- Catches a heavy transfer cart if a load landed on the deck's edge heels it over, by 7° when the skid meets the floor. Otherwise it touches nothing.
- Heights are from the floor, with the cart empty and level.
- It joins the underside of a cross beam, a 25.4 mm steel plate on edge, at 181.7 mm.
- Beside it stands the vertical inner face of a steel side girder, whose lower edge is at 105.5 mm. The girder's corners are rounded at 12 mm, so this face is flat from 117.4 mm up.
- The skirt outside the girder ends at 95 mm.
- Load: 30 t dropped on the edge plus 6 t of cart on four skids, so 88 kN each, with up to 45 kN sideways from sliding.
- It must stay at least 50 mm above the floor, and ride over door rails met along the cart.
- Indoors and in rain.
- 240 a year.

The force comes up from the floor and partly sideways, so I want a solid block welded to both beam and girder. A piece of 38.1 mm S355 plate does it with one cut outline and no bending.

It is 260 mm long and lies flat against the girder, reaching from the cross beam down to 57 mm above the floor. Below the girder's edge 48.5 mm stand free, and 60.4 mm below its flat face. The heeled cart lands on the sole's outer edge, 19 mm from the plate's middle. Sideways 45 kN x 60.4 mm and upward 88 kN x 19 mm, together on 260 x 38.1² / 6, give 70 MPa, so the plate is far from bending.

Both lower corners are cut off at 45° by 38 mm, up to the skirt's lower edge, so that a rail lifts the skid and doesn't catch it. That leaves a sole 184 mm long. At 7° of heel it lands on its outer long edge and not flat, with 88 kN / 184 mm = 480 N/mm. Concrete that crushes at 30 MPa gives way until 16 mm of the sole's width bear, so expect a dent some 2 mm deep in the floor. The skid is painted with the frame.

CAD program (CadQuery, mm):

```python
"""Skid. Its y is the height above the floor; it stands under a cross beam's end, against the girder."""

import cadquery as cq

T13 = 12.7
T25 = 25.4
T38 = 38.1
TUBE = 50.8
CROSS_BEAM = (T25, 304.8)  # plates on edge: the frame twists at about 1 kN a mm, and all four wheel units follow an uneven floor
DECK_Z = 550
UNDER_DECK = DECK_Z - T13
BEAM_TOP = UNDER_DECK - TUBE
SKIRT_BOTTOM = 95
SKID, SKID_Z = (260, T38), 57  # length and thickness; its sole leaves 50 of ground clearance under load


skid = (
    cq.Workplane("XY", origin=(0, SKID_Z, 0))
    .box(SKID[0], BEAM_TOP - CROSS_BEAM[1] - SKID_Z, SKID[1], centered=(True, False, False))
    .edges("|Z and <Y")
    .chamfer(SKIRT_BOTTOM - SKID_Z)
)

result = skid
```
